One layer of a servo motor's stator core, which is 120 mm long and built from 240 layers. The shaft axis is the datum.
- Housing: bore 158 mm, with a groove 6 mm wide that reaches radius 80.7 mm, at 45°. It must set the core's angle and earth every layer.
- Rotor: eight poles, 94.6 mm outside, up to 2,000 rpm.
- Twelve coils, one to a tooth, lie between radii 52 and 67.5. A needle lays the 0.85 mm wire from the bore.
- Insulators at both ends have three 3 mm pegs at radius 74, at 45°, 165° and 285°.
- Peak torque on the core: 111 N m.
- 96,000 a year.

The field alternates at 2,000/60 × 4 = 133 Hz, so the core needs thin insulated sheet. I take M400-50A, 0.5 mm thick, and at 96,000 a year a progressive die punches it complete.

The 96 mm bore leaves 0.7 mm of air round the rotor. Teeth are 14 mm wide. The yoke behind the slots is just over 8 mm, more than the half tooth whose flux it carries. Slots run from radius 50.5 to 70, and their 4 mm mouths let the winding needle in.

The outline is 157.9 mm, which leaves 0.05 mm all round for adhesive. One tongue, 6.08 mm wide, bites into the 6 mm groove with bare sheared edges; that fixes the angle and makes the earth contact. The 3.2 mm peg holes lie behind teeth, where the iron is deepest.

The model, in FreeCAD:

```python
"""Stator lamination."""

from math import cos, radians, sin, tan
import FreeCAD as App
import Part
from FreeCAD import Vector

GROOVE_W = 6
SHEET_T = 0.5
STATOR_D = 157.9
STATOR_BORE = 96
TEETH, TOOTH_W = 12, 14
SLOT_IN, SLOT_OUT, SLOT_MOUTH, SLOT_R = 50.5, 70, 4, 1
TOOTH_PITCH = 360 / TEETH
HALF_PITCH = TOOTH_PITCH / 2
TONGUE_PRESS = 0.08  # the bare, sheared flanks of every sheet's tongue bite into the housing's groove
TONGUE_W, TONGUE_R, TONGUE_ANGLE, PUNCH_R = GROOVE_W + TONGUE_PRESS, 80.5, 45, 0.4
PEG_R = 74
PEG_HOLE = 3.2

ORIGIN, Z_AXIS = Vector(0, 0, 0), Vector(0, 0, 1)


def polar(radius, angle):
    return Vector(radius * cos(radians(angle)), radius * sin(radians(angle)), 0)


def bolt_circle(radius, count, first):
    return [polar(radius, first + k * 360 / count) for k in range(count)]


def upright_edges(sheet):
    return [e for e in sheet.Edges if abs(e.CenterOfMass.z - SHEET_T / 2) < 1e-3]


def slot_corners():
    """The stator slot that lies along x."""
    half = lambda x: x * tan(radians(HALF_PITCH)) - TOOTH_W / 2 / cos(radians(HALF_PITCH))
    near, far = SLOT_IN, SLOT_OUT
    return [Vector(near, -half(near), 0), Vector(far, -half(far), 0), Vector(far, half(far), 0), Vector(near, half(near), 0)]


PEGS = bolt_circle(PEG_R, 3, TONGUE_ANGLE)


def stator_slots():
    corners = slot_corners()
    slot = Part.Face(Part.makePolygon(corners + corners[:1])).extrude(Vector(0, 0, SHEET_T))
    slot = slot.makeFillet(SLOT_R, upright_edges(slot))
    mouth = Part.makeBox(2 * SLOT_MOUTH, SLOT_MOUTH, SHEET_T,
                         Vector(STATOR_BORE / 2 - SLOT_MOUTH, -SLOT_MOUTH / 2, 0))
    slot = slot.fuse(mouth).removeSplitter()
    return [slot.rotated(ORIGIN, Z_AXIS, k * TOOTH_PITCH) for k in range(TEETH)]


tongue = Part.makeBox(TONGUE_R, TONGUE_W, SHEET_T, Vector(0, -TONGUE_W / 2, 0))
tongue = tongue.makeFillet(PUNCH_R, [e for e in upright_edges(tongue) if e.CenterOfMass.x > TONGUE_R / 2])

lamination = Part.makeCylinder(STATOR_D / 2, SHEET_T).fuse(tongue).removeSplitter()
lamination = lamination.rotated(ORIGIN, Z_AXIS, TONGUE_ANGLE)
lamination = lamination.cut(Part.makeCylinder(STATOR_BORE / 2, SHEET_T))
lamination = lamination.cut(stator_slots())
lamination = lamination.cut([Part.makeCylinder(PEG_HOLE / 2, SHEET_T, peg) for peg in PEGS])

result = lamination.removeSplitter()
Part.show(result)
```
